Coolant splash must be kept out of the encoder space at the back of a servo motor (IP65), where a plastic cap is screwed to a flat aluminium face. The cap has a groove 2.8 mm wide and 3 mm deep, and steel sleeves hold its rim 0.5 mm off that face. From the cap's axis, the groove's centreline has corners at (80.6, 22.3) with radius 5.1, (71.4, 24.9) with radius 2.4 and (71.4, 42.6) with radius 5.1 mm, mirrored about the X axis and repeated every 90 degrees. We need 5,000 seals a year that survive oil mist and repeated opening.

The path dodges in and out at eight places, so a cut length of cord would need a joint and would lift at the 2.4 mm corners. I mould a closed ring to the groove's own shape, in nitrile, which stands oil and coolant.

The space from groove floor to housing is 3 + 0.5 = 3.5 mm. A height of 4.4 mm gives 0.9 mm of squeeze, a fifth of the height, and the sleeves fix it however hard the screws are tightened.

Rubber keeps its volume, so it must have somewhere to go. At 1.8 mm wide the section is 7.9 mm², and pressed to 3.5 mm it swells to about 2.3 mm. That still leaves free width in the 2.8 mm groove. The section is a plain upright rectangle, so either face may go in first. Before it is pressed, the ring has 0.5 mm free on each side, so the groove does not grip it. I have it glued to the groove floor, so that it stands upright and stays with the cap each time that is opened.

The part in CadQuery (millimetres):

```python
"""Cap gasket."""

import math
import cadquery as cq

CAP_LIP = 1.2
CAP_GROOVE_W = 2.8
CAP_SEAL_W = 1.8
CAP_SEAL_H = 4.4
CAP_WALL = 3
CAP_ACROSS, CAP_FLOOR, CAP_RIDGE, CAP_FOOT = 162, 73, 24.5, 27.5  # eight flutes clear the screws
FLUTE_WALL = 4.2  # thicker than CAP_WALL, which sets the groove further in at the flutes


def polar(r, angle):
    return r * math.cos(math.radians(angle)), r * math.sin(math.radians(angle))


def turned(points, angle):
    """Corner points (x, y, radius), turned about the origin."""
    c, s = polar(1, angle)
    return [(x * c - y * s, x * s + y * c, r) for x, y, r in points]


def both_sides(half):
    """Corner points above the X axis, after their mirror image."""
    return [(x, -y, r) for x, y, r in reversed(half)] + list(half)


def all_round(points, count):
    return [p for k in range(count) for p in turned(points, 360 * k / count)]


def corner(before, point, after):
    """Start, middle and end of the arc that rounds a corner."""
    p, r = cq.Vector(point[:2]), point[2]
    a, b = (cq.Vector(before[:2]) - p).normalized(), (cq.Vector(after[:2]) - p).normalized()
    half = a.getAngle(b) / 2
    ends = r / math.tan(half)
    points = p + a * ends, p + (a + b).normalized() * (r / math.sin(half) - r), p + b * ends
    return [(v.x, v.y) for v in points]


def outline(points):
    """A closed wire through corner points; the third number rounds each corner."""
    corners = [corner(*three) for three in zip(points[-1:] + points, points, points[1:] + points[:1])]
    path = cq.Workplane("XY").moveTo(*corners[-1][2])
    for start, middle, end in corners:
        path = path.lineTo(*start).threePointArc(middle, end)
    return path.close()


def cap_outline(wall=0, flute_wall=0, radii=(1.5, 2, 2)):
    """An octagon with a ridge on each main flat and a flute at each corner."""
    top, floor, slant = CAP_ACROSS / 2 - wall, CAP_FLOOR - flute_wall, (CAP_ACROSS / 2 - wall) * math.sqrt(2)
    corners = [(top, CAP_RIDGE - flute_wall), (floor, CAP_FOOT - 1.1 * flute_wall), (floor, slant - floor)]
    return all_round(both_sides([(*xy, r) for xy, r in zip(corners, radii)]), 4)


CAP_HOLLOW = cap_outline(CAP_WALL, FLUTE_WALL, (2.5, 5, 2.5))


def seal_band(width, height):
    """A band along the middle of the cap's groove."""
    middle = CAP_LIP + CAP_GROOVE_W / 2
    inside = outline(CAP_HOLLOW).offset2D(middle - width / 2).extrude(height)
    return outline(CAP_HOLLOW).offset2D(middle + width / 2).extrude(height).cut(inside)


result = seal_band(CAP_SEAL_W, CAP_SEAL_H)
```
